On the back of a vacuum oven's chamber, a flat 330 W heating strip, 92 × 570 mm and 3 thick, lies in each of four bays between and beyond three steel ribs and must be pressed evenly onto the wall, with its heat spread over the whole bay; 600 such clamps are needed a year. From the middle of the bay, ribs 55 high begin 75 to either side, or in the outer bays to one side only, three M5 studs rise from the wall at 0 and ±190 along the strip, their nuts having 15 mm spring washers, and a ceramic sleeve 14 across leaves the strip at 260 along. An insulating board is to rest on the clamp with its inner face 30 from the wall, which is 4 mm stainless steel at 250 °C, and the ribbon in the strip reaches 365 °C.

Stainless spreads heat badly, and the strip covers only 92 of the bay's 150 mm. A cover of aluminium does the spreading: 2 mm of it carries 138 × 2 = 276 against 16 × 4 = 64 for the wall, about four times as much.

The plate is a channel, 148 mm wide and as long as the strip, which leaves 1 mm to each neighbouring rib. A flange that stands beside a rib warms it too. Both flanges also stiffen the plate between studs 190 mm apart, so that it presses on the strip's full length.

The flanges are 27 mm high. On a 3 mm strip their edges then lie 30 mm from the wall, where the insulating board rests.

Aluminium grows more than steel or mica. The stud holes are therefore 9 mm, which the 15 mm washers still cover, and the sleeve's hole is 20 mm, with 3 mm to spare all round.

Laser cutting and two folds make it without special tools.

The part in OpenSCAD (millimetres):

```openscad
// Back heater plate. z = 0 is its face on the strip, 3 mm from the wall; y runs along the strip from its middle.

$fn = 96;

STUD_HOLE = 9;
HOOP_W = 100;
HOOP_H = 55;
BACK_PITCH = 250;
MICA_T = 1;
CARD_T = 0.8;
RIBBON_T = 0.1;
ELEMENT_T = CARD_T + 2 * RIBBON_T;
HEATER_T = ELEMENT_T + 2 * MICA_T;
// an aluminium channel presses each strip on, and spreads its heat over the bay and up the ribs
HEATER_PLATE_T = 2;
HEATER_PLATE_GAP = 1;
DECK_HEATER = [570, 3];  // length, number of studs
// a loose ceramic sleeve takes the two terminal pins through the insulation
LEAD_IN = 25;
LEAD_D = 14;
SLEEVE_HOLE = LEAD_D + 6;  // in the plate, which outgrows the mica by 1.5
BOARD_T = 25;
SLAB_Z = HOOP_H - BOARD_T;
eps = 0.01;

function stud_row(heater) =
    [for (k = [0 : heater[1] - 1]) [0, (k - (heater[1] - 1) / 2) * heater[0] / heater[1]]];

function lead(heater) = heater[0] / 2 - LEAD_IN;

// Upright holes through the web of the channel.
module holes(d, starts, depth) {
    for (p = starts)
        translate([p[0], p[1], -eps])
            cylinder(d = d, h = depth + 2 * eps);
}

// A rectangle from bottom to top, with its two lower corners rounded.
module trough(half_width, bottom, top, radius) {
    hull() {
        for (side = [-1, 1])
            translate([side * (half_width - radius), bottom + radius])
                circle(r = radius);
        translate([-half_width, top - 1])
            square([2 * half_width, 1]);
    }
}

// The section of a sheet folded up at both sides; the inner radius is t.
module folded(half_width, height, t) {
    difference() {
        trough(half_width, 0, height, 2 * t);
        trough(half_width - t, t, height + eps, t);
    }
}

heater = DECK_HEATER;
pitch = BACK_PITCH;

x = (pitch - HOOP_W) / 2 - HEATER_PLATE_GAP;
edge = SLAB_Z - HEATER_T;

difference() {
    rotate([90, 0, 0])
        linear_extrude(height = heater[0], center = true)
            folded(x, edge, HEATER_PLATE_T);
    holes(STUD_HOLE, stud_row(heater), HEATER_PLATE_T);
    holes(SLEEVE_HOLE, [[0, lead(heater)]], HEATER_PLATE_T);
}
```
